A load backrest on a forklift is a steel hoop with upright slats, and this crossbar closes the slatted part at the bottom. The hoop's legs are 50 mm deep, front to back, and stand 750 mm apart inside. The bar's top face lies 410 mm above their lower ends and carries four slats, each 8 mm wide and 30 mm deep, at 77 and 230 mm to each side of the middle. When the mast leans back 4°, a 1500 kg load presses on the backrest with up to 1.03 kN; assume that all of it lands at mid-span. We build 300 trucks a year.

The push comes from the front, so the bar should be deep in that direction. I lay a 50 x 10 mm flat bar with its broad face level. 1.03 kN in the middle of 750 mm gives 193 N m, or 46 MPa. The same bar stood on edge would see about 230 MPa, right at the yield of S235.

Laid flat, it matches the legs' 50 mm depth, so both ends weld flush. Its broad top also gives the slats, 30 mm deep, a seat with 10 mm to spare in front and behind for the welds.

That leaves one saw cut at each end of standard bar, at 750 mm, with no holes and no machining. The slats are placed by the welding jig.

CAD program (CadQuery, mm):

```python
"""Backrest rail."""

import cadquery as cq

BAR_HALF = 375
REST_W = 50
REST_T = 10

result = cq.Workplane("XY").rect(2 * BAR_HALF, REST_W).extrude(-REST_T)
```
